We need 300 bases a year for a linear axis that moves 150 kg; each lies on a 2 m beam with ten pairs of M8 threads, 150 mm across and 200 mm along. With x from the centre line, y from mid-length and z from the beam, it carries two rails 20 wide and 1,900 long at x ±58, undersides at z 42, each with 32 M5 screws at 60 mm, and a 24 mm square rack from y -950 to 910, underside at z 17, back at x 47.5, with M6 screws at x 39.5 every 125 mm from y -887.5 and a 6 mm dowel at y -918.3. Runner blocks reach x ±79 above z 48, a carriage passes at z 70 with two 5 mm dowels at x 81.5 that reach down to z 66, a pinion's end washer reaches down to z 11, M4 screws hold end plates at (±84, 57) and (±77.5, 14), sensors need M3 square nuts along both sides, and the rack takes 1,800 N lengthwise, 7.1 kN at a motor stall. An end plate takes the same thrust, outwards, when the carriage is driven against its two buffers at (±61, 70).

At 300 a year I need 576 m of one section, so I extrude it in 6063-T6; a solid blank would weigh 58 kg. The section is 176 x 64 mm, cut to 1,920, which leaves 60 mm beyond the last beam screws.

The rail ledges are extruded at 44 and milled to 42 in one clamping with the rack's seat. That leaves a 2 mm shoulder for the right rail; the left gets 0.3 mm of room to be set parallel. The rack backs onto a milled shoulder too. Closed chambers under the rails save metal, and the M5 threads run through 12 mm into them.

The M8 heads sit on 10 mm of foot. Their 14 mm counterbores reach x 82 and scallop the side walls, which stand at 81 so that the blocks pass with 2 mm clear. The upper end screws go into drilled wall, the lower ones into extruded ports. A T-slot along each side takes the M3 nuts.

The model, in CadQuery:

```python
"""Base."""

import math
import cadquery as cq

PITCH = {3: 0.5, 4: 0.7, 5: 0.8, 6: 1, 8: 1.25}  # ISO metric coarse
TAP_DRILL = {3: 2.5, 4: 3.3, 5: 4.2, 6: 5, 8: 6.8}
CLEARANCE = {3: 3.4, 4: 4.5, 5: 5.5, 6: 6.6, 8: 9}
DRILL_POINT = 140
TAP_RUN_OUT = 3  # pitches of drilled hole under a blind thread
REAM_STOCK, REAM_RUN_OUT = 0.2, 1
LEAD_IN = 0.5
TIGHT = -0.02
RAIL_W = 20
RAIL_H = 15.5
RAIL_GAUGE, RAIL_PITCH, RAIL_HOLES = 116, 60, 32
MODULE = 2
HELIX = 19 + 31 / 60 + 42 / 3600
PINION_TEETH = 24
RACK_PITCH = math.pi * MODULE / math.cos(math.radians(HELIX))
PINION_R = PINION_TEETH * RACK_PITCH / (2 * math.pi)
RACK_SIZE = 24
RACK_START = -950
RACK_BACK_X = PINION_R - MODULE + RACK_SIZE
RACK_HOLE_X = RACK_BACK_X - 8
RACK_HOLE_PITCH, RACK_HOLES, RACK_DOWEL_END = 125, 15, 31.7
RACK_DOWEL_D = 6
RACK_DOWEL_DEPTH = 11
BASE_L, BASE_W, BASE_H = 1920, 176, 64
FLOOR_Z, RACK_SEAT_Z, RAIL_SEAT_Z = 8, 17, 42
LEDGE_X, LEDGE_Z = 45.5, 44  # as extruded, with 2 of stock for the seats and shoulders
STEP_Z, RACK_LEDGE_X, LEFT_STEP_X = 18, 29.5, 43
WALL_IN, WALL_OUT, WALL_ROUND, WALL_STEP_Z, WALL_LINE_Z = 81, 87.5, 5.5, 27, 42  # the blocks pass 2 clear of the walls as extruded
WALL_FOOT_X, WALL_FOOT_Z = 80, 47  # a step along the inside of each wall; it stays under the blocks for the extrusion's tolerance
GUTTER_X, GUTTER_Z = 77, 41.5
RELIEF_X, RELIEF_DEPTH = 26, 1.5
CHAMBER_X, CHAMBER_Z, CHAMBER_R = (52.5, 80.5), (16.5, 30), 2
FOOT_SLOT_X, FOOT_SLOT_MOUTH, FOOT_SLOT_LIP, FOOT_SLOT_W, FOOT_SLOT_DEPTH = 58, 8.2, 4.5, 15, 12.2  # groove 8 for slot nuts
SIDE_SLOT_Z, SIDE_SLOT_MOUTH, SIDE_SLOT_LIP, SIDE_SLOT_W, SIDE_SLOT_DEPTH = 20, 3.4, 2, 6.5, 5  # takes DIN 562 M3 square nuts
PORT_UPPER, PORT_LOWER, PORT_SLIT, PORT_THREAD_L = (84, 57), (77.5, 14), 1.7, 15  # the upper screws take the buffers' load, so their holes are drilled in solid wall
SECOND_RAIL_ROOM = 0.3  # the left rail is set parallel to the right one, which lies against its shoulder
MOUNT_GAUGE, MOUNT_PITCH, MOUNT_ROWS, MOUNT_HEAD, MOUNT_SEAT_Z = 150, 200, 10, 14, 10
RACK_THREAD_L = 15
RAIL_YS = [(k - (RAIL_HOLES - 1) / 2) * RAIL_PITCH for k in range(RAIL_HOLES)]
RAIL_POINTS = [(side * RAIL_GAUGE / 2, y) for side in (-1, 1) for y in RAIL_YS]
RACK_YS = [RACK_START + (k + 0.5) * RACK_HOLE_PITCH for k in range(RACK_HOLES)]
RACK_DOWEL_Y = RACK_START + RACK_DOWEL_END
MOUNT_POINTS = [(side * MOUNT_GAUGE / 2, (k - (MOUNT_ROWS - 1) / 2) * MOUNT_PITCH) for side in (-1, 1) for k in range(MOUNT_ROWS)]
PORTS = [(side * x, z) for x, z in (PORT_UPPER, PORT_LOWER) for side in (-1, 1)]


def point_length(d):
    return d / 2 / math.tan(math.radians(DRILL_POINT / 2))


def stepped_hole(d, depth, drill, drill_depth, lead=0):
    """A blind hole down from z = 0: d to its depth, then the drill's own size and point."""
    mouth = [(d + 2 * lead, 0), (d, -lead)] if lead else [(d, 0)]
    corners = [(0, 0), *mouth, (d, -depth), (drill, -depth), (drill, -drill_depth), (0, -drill_depth - point_length(drill))]
    return (
        cq.Workplane("XZ")
        .polyline([(across / 2, z) for across, z in corners])
        .close()
        .revolve(360, (0, 0, 0), (0, 1, 0))
    )


def tapped_hole(m, depth):
    return stepped_hole(m, depth, TAP_DRILL[m], depth + TAP_RUN_OUT * PITCH[m])


def dowel_hole(d, pin_depth, fit):
    return stepped_hole(d + fit, pin_depth + REAM_RUN_OUT, d - REAM_STOCK, pin_depth + 2 * REAM_RUN_OUT, LEAD_IN)


def base_extrusion():
    """The extrusion, drawn along its length: x across, z up."""
    edge, floor, lip = BASE_W / 2, BASE_W / 2 - SIDE_SLOT_DEPTH, BASE_W / 2 - SIDE_SLOT_LIP
    bevel = (FOOT_SLOT_W - FOOT_SLOT_MOUTH) / 2
    foot_slot = [(FOOT_SLOT_MOUTH / 2, 0), (FOOT_SLOT_MOUTH / 2, FOOT_SLOT_LIP), (FOOT_SLOT_W / 2, FOOT_SLOT_LIP), (FOOT_SLOT_W / 2, FOOT_SLOT_DEPTH - bevel), (FOOT_SLOT_MOUTH / 2, FOOT_SLOT_DEPTH)]
    side_slot = [(edge, SIDE_SLOT_MOUTH / 2), (lip, SIDE_SLOT_MOUTH / 2), (lip, SIDE_SLOT_W / 2), (floor, SIDE_SLOT_W / 2)]
    outline = [
        (0, RELIEF_DEPTH), (RELIEF_X, RELIEF_DEPTH), (RELIEF_X + RELIEF_DEPTH, 0),
        *[(FOOT_SLOT_X - x, z) for x, z in foot_slot], *[(FOOT_SLOT_X + x, z) for x, z in reversed(foot_slot)], (edge, 0),
        *[(x, SIDE_SLOT_Z - z) for x, z in side_slot], *[(x, SIDE_SLOT_Z + z) for x, z in reversed(side_slot)],
        (edge, WALL_STEP_Z), (WALL_OUT, WALL_STEP_Z + edge - WALL_OUT),
        (WALL_OUT, WALL_LINE_Z - 0.5), (WALL_OUT - 0.4, WALL_LINE_Z), (WALL_OUT, WALL_LINE_Z + 0.5),
        (WALL_OUT, BASE_H), (WALL_IN, BASE_H), (WALL_IN, WALL_FOOT_Z + WALL_IN - WALL_FOOT_X), (WALL_FOOT_X, WALL_FOOT_Z),
        (WALL_FOOT_X, GUTTER_Z), (GUTTER_X, GUTTER_Z), (GUTTER_X, LEDGE_Z),
        (LEDGE_X, LEDGE_Z), (LEDGE_X, STEP_Z), (LEFT_STEP_X, STEP_Z), (LEFT_STEP_X, FLOOR_Z), (0, FLOOR_Z),
    ]
    end = cq.Workplane("XZ", origin=(0, BASE_L / 2, 0))
    half = end.polyline(outline).close().extrude(BASE_L)
    half = half.edges(cq.selectors.NearestToPointSelector((WALL_OUT, 0, BASE_H))).fillet(WALL_ROUND)
    for x, z in ((edge, 0), (LEFT_STEP_X, FLOOR_Z), (WALL_FOOT_X, GUTTER_Z)):
        half = half.edges(cq.selectors.NearestToPointSelector((x, 0, z))).fillet(1)
    chamber = (
        end.moveTo(sum(CHAMBER_X) / 2, sum(CHAMBER_Z) / 2)
        .rect(CHAMBER_X[1] - CHAMBER_X[0], CHAMBER_Z[1] - CHAMBER_Z[0])
        .extrude(BASE_L)
        .edges("|Y")
        .fillet(CHAMBER_R)
    )
    # a screw port at the M4 core size, open to the chamber
    port = end.moveTo(*PORT_LOWER).circle(TAP_DRILL[4] / 2).extrude(BASE_L)
    slit = end.moveTo(*PORT_LOWER).rect(PORT_SLIT, TAP_DRILL[4], centered=(True, False)).extrude(BASE_L)
    half = half.cut(chamber).cut(port).cut(slit)
    # the rack's ledge, on the right only
    ledge = end.moveTo(RACK_LEDGE_X, FLOOR_Z).rect(LEDGE_X - RACK_LEDGE_X, STEP_Z - FLOOR_Z, centered=False).extrude(BASE_L)
    return half.mirror("YZ", union=True).union(ledge)


def level(z):
    return cq.Workplane("XY", origin=(0, 0, z))


shoulder = (RAIL_GAUGE + RAIL_W) / 2
base = base_extrusion()

# both rail seats
base = base.cut(
    level(RAIL_SEAT_Z)
    .box(2 * shoulder + SECOND_RAIL_ROOM, BASE_L, RAIL_H, centered=(True, True, False))
    .translate((-SECOND_RAIL_ROOM / 2, 0, 0))
)

# the rack's seat and shoulder
base = base.cut(level(RACK_SEAT_Z).box(RACK_BACK_X, BASE_L, BASE_H, centered=(False, True, False)))

# M5, tapped through into the chambers
base = base.copyWorkplane(level(RAIL_SEAT_Z)).pushPoints(RAIL_POINTS).hole(5, RAIL_SEAT_Z - CHAMBER_Z[1])

base = (
    base.copyWorkplane(level(RACK_SEAT_Z))
    .pushPoints([(RACK_HOLE_X, y) for y in RACK_YS])
    .cboreHole(TAP_DRILL[6], 6, RACK_THREAD_L, RACK_SEAT_Z)
)
base = base.cut(dowel_hole(RACK_DOWEL_D, RACK_DOWEL_DEPTH, TIGHT).translate((RACK_HOLE_X, RACK_DOWEL_Y, RACK_SEAT_Z)))

# for M8 cap screws; the counterbores scallop the walls
base = (
    base.copyWorkplane(level(BASE_H))
    .pushPoints(MOUNT_POINTS)
    .cboreHole(CLEARANCE[8], MOUNT_HEAD, BASE_H - MOUNT_SEAT_Z, BASE_H)
)

for end in (-1, 1):
    port_hole = tapped_hole(4, PORT_THREAD_L).rotate((0, 0, 0), (1, 0, 0), -90 * end)
    for x, z in PORTS:
        base = base.cut(port_hole.translate((x, end * BASE_L / 2, z)))

result = base
```
